Between the prongs of a robot's upper arm, 130 mm apart inside, turns the housing that carries the forearm; positions are from the elbow axis at mid-width. On the left it holds an 84 mm reducer, seated 41 mm out, with a 66 mm pilot and eight M4 screws on 76 mm, and on the right a 52 mm bearing, 7 mm wide, with a 6 mm seal outside it; the forearm's cables and air tube come in through this bearing and leave along the forearm's axis. The forearm's axis runs forward 75 mm above, with an 80 mm reducer seated 52 mm ahead (62 mm pilot, eight M3 on 73 mm) and a 40 mm square motor, 72 mm long, lying 34 mm below that axis and reached for service; torques peak at 107 and 44 N m, a 12 mm stop pin, pressed 24 mm deep on the left, 52 mm ahead and 36 mm up, takes 7.4 kN, coolant must stay out, and 1,500 are made a year.

Two reducers at right angles and a motor have to share one sealed shell. That calls for a cored casting, in A356 from a gravity die, with 5 mm walls.

The barrel on the elbow axis is 128 mm long, which leaves 1 mm to each prong. It is 95 mm in diameter; the 85 mm bore for the reducer leaves a wall of 5 mm.

Above it stands a box 112 mm wide. I cut off its upper rear corner at 45 degrees and make that the cover face. One opening then reaches from top to back, and the motor leaves through it with its plate, once the forearm's cables and air tube, which run through a hole in that plate, have been freed at their far ends and drawn back. Four pads inside, 30.5 mm ahead of the elbow axis, hold that plate.

The stop pin has its own 24 mm boss. A 10 mm hole through the wall behind the elbow's reducer lets a driver reach the screw of its input. It is threaded M10, and a plug then shuts it, so that the reducer's grease stays out of the motor's room. The front face has a groove for an O-ring, so a flat plate can close it.

The part in FreeCAD (millimetres):

```python
"""Elbow housing."""

import math
import FreeCAD as App
import Part
from FreeCAD import Vector

ELBOW_OFFSET = 75
WALL = 5
STOCK = 1.5
DRAFT = math.tan(math.radians(1.5))
LEAD_IN = 0.5
GRIP = 0.008
FACE_GROOVE = (2.7, 1.5)
FACE_RINGS = {"Front plate": 84}  # the bore, which lies on the groove's inner wall
PITCH = {3: 0.5, 4: 0.7, 5: 0.8, 6: 1, 8: 1.25, 10: 1.5}


def circle_of(count, d, start=0):
    """Places evenly spaced on a bolt circle."""
    return [(d / 2 * math.cos(math.radians(start + 360 * k / count)), d / 2 * math.sin(math.radians(start + 360 * k / count))) for k in range(count)]


def rectangle(u0, u1, v0, v1, r):
    return [(u0, v0, r), (u1, v0, r), (u1, v1, r), (u0, v1, r)]


REDUCERS = {
    "J3": dict(d=84, pilot=66, sunk=5, high=24, fixed=(8, 4, 76, 22.5)),
    "J4": dict(d=80, pilot=62, fixed=(8, 3, 73, 22.5)),
}
R3, R4 = REDUCERS.values()
BEARINGS = {"6808": (40, 52, 7)}
STOPS = {"J3": dict(shank=12, sunk=24)}
ELBOW_R, PRONG_X = 47.5, 65
J3_IDLE, J3_SEAL = BEARINGS["6808"], (40, 52, 6)
ELBOW_X, BOX_X, BOX_FRONT, BOX_TOP, BOX_REAR, BOX_CHIN = PRONG_X - 1, 56, -70, 129, 72, 24
SLOPE = 99  # the rear cover lies on the plane y + z = SLOPE
J3_X = PRONG_X - R3["high"]
FRONT_SCREWS = [(-44, 42), (44, 42), (-39, -39), (39, -39)]
J4_Y = -52
J4_PLATE_Y = -30.5
J4_PLATE_SCREWS = [(s * 31, v) for s in (-1, 1) for v in (-22, 22)]
SEAT_REACH = 58  # the cutter for the plate's seats passes the J3 reducer's wall
STOP_PIN, STOP_X, STOP_BOSS = (-52, 36), BOX_X + 1, 24
ELBOW_COVER_W, ELBOW_COVER_L = 2 * BOX_X - 5, 134
ELBOW_COVER_SCREWS = [(s * 47, v) for s in (-1, 1) for v in (-58.5, -5, 58.5)]


def plane_at(origin, x_dir, z_dir):
    """A placement whose local z is the plane's normal."""
    x, z = Vector(*x_dir).normalize(), Vector(*z_dir).normalize()
    return App.Placement(Vector(*origin), App.Rotation(x, z.cross(x), z, "ZXY"))


def shifted(plane, u, v, w):
    return plane * App.Placement(Vector(u, v, w), App.Rotation())


def placed(shape, plane):
    return shape.transformed(plane.toMatrix())


def rounds(points, grow=0, least=1.5):
    """The arcs of a counter-clockwise outline, moved out by grow: centre, radius (negative in a hollow corner), and the normals before and after."""
    corners = [Vector(p[0], p[1], 0) for p in points]
    sides = []
    for k, a in enumerate(corners):
        way = (corners[(k + 1) % len(points)] - a).normalize()
        normal = Vector(way.y, -way.x, 0)
        sides.append((normal, normal.dot(a) + grow))
    arcs = []
    for k, p in enumerate(points):
        (m, a), (n, b) = sides[k - 1], sides[k]
        turn = m.cross(n).z
        r = max(p[2] + grow, least) if turn > 0 else min(grow - p[2], -least)
        centre = Vector(((a - r) * n.y - (b - r) * m.y) / turn, ((b - r) * m.x - (a - r) * n.x) / turn, 0)
        arcs.append((centre, r, m, n))
    return arcs


def outline(points, grow=0, least=1.5):
    """A wire of straights and tangent arcs."""
    arcs, edges = rounds(points, grow, least), []
    for (c, r, m, n), (c2, r2, m2, n2) in zip(arcs, arcs[1:] + arcs[:1]):
        edges.append(Part.Arc(c + m * r, c + (m + n).normalize() * r, c + n * r).toShape())
        edges.append(Part.LineSegment(c + n * r, c2 + m2 * r2).toShape())
    return Part.Wire(edges)


def prism(plane, points, start, end, grow=0):
    solid = Part.Face(outline(points, grow)).extrude(Vector(0, 0, end - start))
    return placed(solid, shifted(plane, 0, 0, start))


def drafted(plane, points, *levels, least=1.5):
    """A solid through one outline at several (height, grow): walls with draft."""
    return Part.makeLoft([placed(outline(points, grow, least), shifted(plane, 0, 0, h)) for h, grow in levels], True, True)


def turned(*profile, plane=App.Placement()):
    """A solid of revolution about the plane's normal, from points (radius, height)."""
    points = [Vector(r, 0, z) for r, z in profile]
    face = Part.Face(Part.makePolygon(points + points[:1]))
    return placed(face.revolve(Vector(0, 0, 0), Vector(0, 0, 1), 360), plane)


def disc(d, start, end, plane=App.Placement()):
    return placed(Part.makeCylinder(d / 2, end - start, Vector(0, 0, start)), plane)


def trim(body, plane):
    """Takes off all that stands above the plane."""
    return body.cut(placed(Part.makeBox(600, 600, 300, Vector(-300, -300, 0)), plane))


def sink(body, tool, plane, places):
    return body.cut([placed(tool, shifted(plane, u, v, 0)) for u, v in places])


def bore(body, plane, d, depth, places=((0, 0),), lead=LEAD_IN, above=4):
    """A flat-floored seat with a lead-in at its mouth; the cutter clears what stands above it."""
    mouth = [(d / 2, -lead), (d / 2 + lead, 0), (d / 2 + lead, above)] if lead else [(d / 2, above)]
    return sink(body, turned((0, -depth), (d / 2, -depth), *mouth, (0, above)), plane, places)


def drill(body, plane, d, depth, places):
    return sink(body, disc(d, -depth, 2), plane, places)


def tap(body, plane, thread, depth, places):
    """Blind threads; the tap drill goes two pitches deeper and ends in its point."""
    core, deep = (thread - PITCH[thread]) / 2, depth + 2 * PITCH[thread]
    return sink(body, turned((0, -deep - core * 0.36), (core, -deep), (core, -depth), (thread / 2, -depth), (thread / 2, 2), (0, 2)), plane, places)


def reaming_drill(d):
    return round(d - (0.5 if d > 13 else 0.2), 1)


def ream(body, plane, d, depth, places):
    """Blind holes for pins; the drill goes deeper and ends in its point."""
    core = reaming_drill(d) / 2
    return sink(body, turned((0, -depth - 1 - core * 0.36), (core, -depth - 1), (core, -depth), (d / 2, -depth), (d / 2, 1), (0, 1)), plane, places)


def bolts(screws):
    return circle_of(screws[0], screws[2], screws[3])


def ring_groove(body, plane, name):
    (wide, deep), r = FACE_GROOVE, FACE_RINGS[name] / 2
    return body.cut(turned((r, -deep), (r + wide, -deep), (r + wide, 1), (r, 1), plane=plane))


def left(x, y=0, z=0):
    """A face that looks to +x; its u and v are y and z."""
    return plane_at((x, y, z), (0, 1, 0), (1, 0, 0))


def right(x, y=0, z=0):
    """A face that looks to -x; its u and v are y and -z."""
    return plane_at((x, y, z), (0, 1, 0), (-1, 0, 0))


def front(y, x=0, z=0):
    """A face that looks to -y; its u and v are x and z."""
    return plane_at((x, y, z), (1, 0, 0), (0, -1, 0))


def rear(y, x=0, z=0):
    """A face that looks to +y; its u and v are -x and z."""
    return plane_at((x, y, z), (-1, 0, 0), (0, 1, 0))


def top(z, x=0, y=0):
    return plane_at((x, y, z), (1, 0, 0), (0, 0, 1))


MARK_D, MARK_DEPTH = 2.5, 1.2
ZERO_MARKS = {
    "elbow": [rear(ELBOW_R, 3.5 - ELBOW_X), top(BOX_TOP + 1.5, 0, BOX_FRONT + 4)],
}


def zero_marks(body, piece):
    r = MARK_D / 2
    return body.cut([turned((0, -MARK_DEPTH - r * 0.6), (r, -MARK_DEPTH), (r, 2), (0, 2), plane=face) for face in ZERO_MARKS[piece]])


def opening(points, screws, height, rim=WALL, boss=6):
    """What a rim and its screw bosses leave open."""
    inside = Part.Face(outline(points, -rim, 4)).extrude(Vector(0, 0, height))
    bosses = []
    for u, v in screws:
        post = Part.makeCylinder(boss, height + 2, Vector(u, v, -1))
        # the seam of each post stays outside the opening
        bosses.append(post.rotated(Vector(u, v, 0), Vector(0, 0, 1), 180 if u < 0 else 0))
    inside = inside.cut(bosses)
    return inside.makeFillet(3, [e for e in inside.Edges if e.BoundBox.ZLength > height / 2])


ELBOW_SIDE = [(BOX_FRONT - STOCK, BOX_CHIN, 4), (-45.5, BOX_CHIN - 1, 10), (-46, -8, 3), (24, -38, 3), (BOX_REAR, 6, 16), (BOX_REAR, SLOPE - BOX_REAR + 2 * STOCK, 4), (SLOPE - BOX_TOP + 2 * STOCK, BOX_TOP, 4), (BOX_FRONT - STOCK, BOX_TOP, 4)]
COVER_MIDDLE = (SLOPE - BOX_TOP + BOX_REAR) / 2
ELBOW_COVER_PLANE = plane_at((0, COVER_MIDDLE, SLOPE - COVER_MIDDLE), (-1, 0, 0), (0, 1, 1))


def elbow_cover_outline():
    return rectangle(-ELBOW_COVER_W / 2, ELBOW_COVER_W / 2, -ELBOW_COVER_L / 2, ELBOW_COVER_L / 2, 6)


def chin(grow=0):
    """The front of the housing narrows under J4: the two corners that it loses."""
    low, high = BOX_CHIN - 10, BOX_CHIN + 28
    corners = [
        [(BOX_X - 32, low, 2), (BOX_X + 9, low, 2), (BOX_X + 9, high, 2)],
        [(-BOX_X - 9, high, 2), (-BOX_X - 9, low, 2), (-BOX_X + 32, low, 2)],
    ]
    return [prism(front(0), corner, 12, 90, grow) for corner in corners]


def elbow_outside():
    """As cast: parted in the middle, and drawn along J3."""
    end = ELBOW_X + STOCK
    body = drafted(left(0), ELBOW_SIDE, (-BOX_X, 0), (0, BOX_X * DRAFT), (BOX_X, 0))
    for x in (-BOX_X, BOX_X):
        body = body.makeFillet(2.5, [e for e in body.Edges if all(abs(v.X - x) < 1e-3 for v in e.Vertexes)])
    body = body.cut(chin())
    body = body.fuse(turned((0, -end), (ELBOW_R, -end), (ELBOW_R + end * DRAFT, 0), (ELBOW_R, end), (0, end), plane=left(0)))
    body = body.fuse(turned((0, BOX_X - 30), (STOP_BOSS / 2 + 0.5, BOX_X - 30), (STOP_BOSS / 2 - 0.5, STOP_X + STOCK), (0, STOP_X + STOCK), plane=left(0, *STOP_PIN)))
    return body.removeSplitter()


def elbow_room():
    j3, j4 = left(0), front(0, z=ELBOW_OFFSET)
    inside = [(J4_Y + 8, BOX_CHIN + 2, 4), (-20, -10, 4), (22, -31, 4), (BOX_REAR - WALL, 8, 6), (BOX_REAR - WALL, SLOPE - BOX_REAR - 7, 3), (SLOPE - BOX_TOP - 7, BOX_TOP - WALL, 3), (J4_Y + 8, BOX_TOP - WALL, 4)]
    room = prism(j3, inside, -BOX_X + WALL, BOX_X - WALL)
    room = room.cut(chin(WALL))
    room = room.cut(disc(STOP_BOSS + 1, STOP_X - STOPS["J3"]["sunk"] - 7, BOX_X, left(0, *STOP_PIN)))
    room = room.fuse(disc(2 * (ELBOW_R - WALL), -ELBOW_X + 16, J3_X, j3)).removeSplitter()
    room = room.cut(disc(2 * ELBOW_R + 2, J3_X - 12, ELBOW_X, j3))
    room = room.cut(disc(J3_IDLE[1] + 12, -ELBOW_X, -ELBOW_X + 16, j3))
    room = room.cut([prism(j4, rectangle(s * 42 - 17, s * 42 + 17, v - 5, v + 5, 4.5), -J4_PLATE_Y - STOCK, 50) for s in (-1, 1) for v in (-22, 22)])
    room = room.fuse(placed(opening(elbow_cover_outline(), ELBOW_COVER_SCREWS, 28, 6, 6), shifted(ELBOW_COVER_PLANE, 0, 0, -16))).removeSplitter()
    room = sink(room, disc(12, -11, 0), ELBOW_COVER_PLANE, ELBOW_COVER_SCREWS)
    room = room.fuse(disc(J3_IDLE[1] - 7, -ELBOW_X - 10, -20, j3))
    for s in (-1, 1):
        room = room.fuse(disc(20, -J4_Y - 12, -BOX_FRONT - 9, front(0, s * 40, ELBOW_OFFSET + 38)))
    room = room.fuse(disc(R4["pilot"] - 2 * STOCK, -J4_Y - 8.5, 60, j4))
    room = room.fuse(disc(R4["d"] + 1 - 2 * STOCK, -J4_Y + STOCK, 85, j4)).removeSplitter()
    well = disc(R3["d"] + 1 - 2 * STOCK, J3_X + STOCK, ELBOW_X + 10, j3)
    well = well.fuse(disc(R3["pilot"] - 2 * STOCK, J3_X - R3["sunk"] + 0.5, J3_X + 5, j3)).removeSplitter()
    return room, well


def j4_plate_seat(side):
    return rectangle(side * 27 - 11, side * 27 + 11, -35, 35, 10.5)


face, seat = front(BOX_FRONT, z=ELBOW_OFFSET), front(J4_Y, z=ELBOW_OFFSET)
elbow = elbow_outside()
for hollow in elbow_room():
    elbow = elbow.cut(hollow)

# J3: reducer on the left, bearing and seal on the right
elbow = trim(elbow, left(ELBOW_X))
elbow = trim(elbow, right(-ELBOW_X))
elbow = bore(elbow, left(ELBOW_X), R3["d"] + 1, ELBOW_X - J3_X)
elbow = bore(elbow, left(J3_X), R3["pilot"], R3["sunk"] + 1)
elbow = tap(elbow, left(J3_X), 4, 8, bolts(R3["fixed"]))
elbow = drill(elbow, left(J3_X), 10, 13, [(0, 0)])  # lets a driver reach the screw of the reducer's input; threaded M10 for the plug that shuts it
elbow = bore(elbow, left(STOP_X + STOCK, *STOP_PIN), STOP_BOSS + 1, STOCK, lead=0)
elbow = ream(elbow, left(STOP_X), STOPS["J3"]["shank"], STOPS["J3"]["sunk"] + 0.5, [STOP_PIN])
elbow = bore(elbow, right(-ELBOW_X), J3_IDLE[1] - GRIP, J3_SEAL[2] + J3_IDLE[2] + 1)

# J4: reducer and front plate
elbow = trim(elbow, front(BOX_FRONT))
elbow = bore(elbow, face, R4["d"] + 1, J4_Y - BOX_FRONT)
elbow = bore(elbow, seat, R4["pilot"], 8)
elbow = drill(elbow, seat, 3, 8.5, bolts(R4["fixed"]))
elbow = tap(elbow, face, 3, 6, FRONT_SCREWS)
elbow = ring_groove(elbow, face, "Front plate")

# rear: cover face, and the seats of the J4 motor's plate
elbow = trim(elbow, ELBOW_COVER_PLANE)
elbow = tap(elbow, ELBOW_COVER_PLANE, 4, 6.5, ELBOW_COVER_SCREWS)
elbow = elbow.cut([prism(rear(J4_PLATE_Y, z=ELBOW_OFFSET), j4_plate_seat(s), 0, SEAT_REACH) for s in (-1, 1)])
elbow = tap(elbow, rear(J4_PLATE_Y, z=ELBOW_OFFSET), 3, 6.5, J4_PLATE_SCREWS)
elbow = zero_marks(elbow, "elbow")

result = elbow.removeSplitter()
Part.show(result)
```
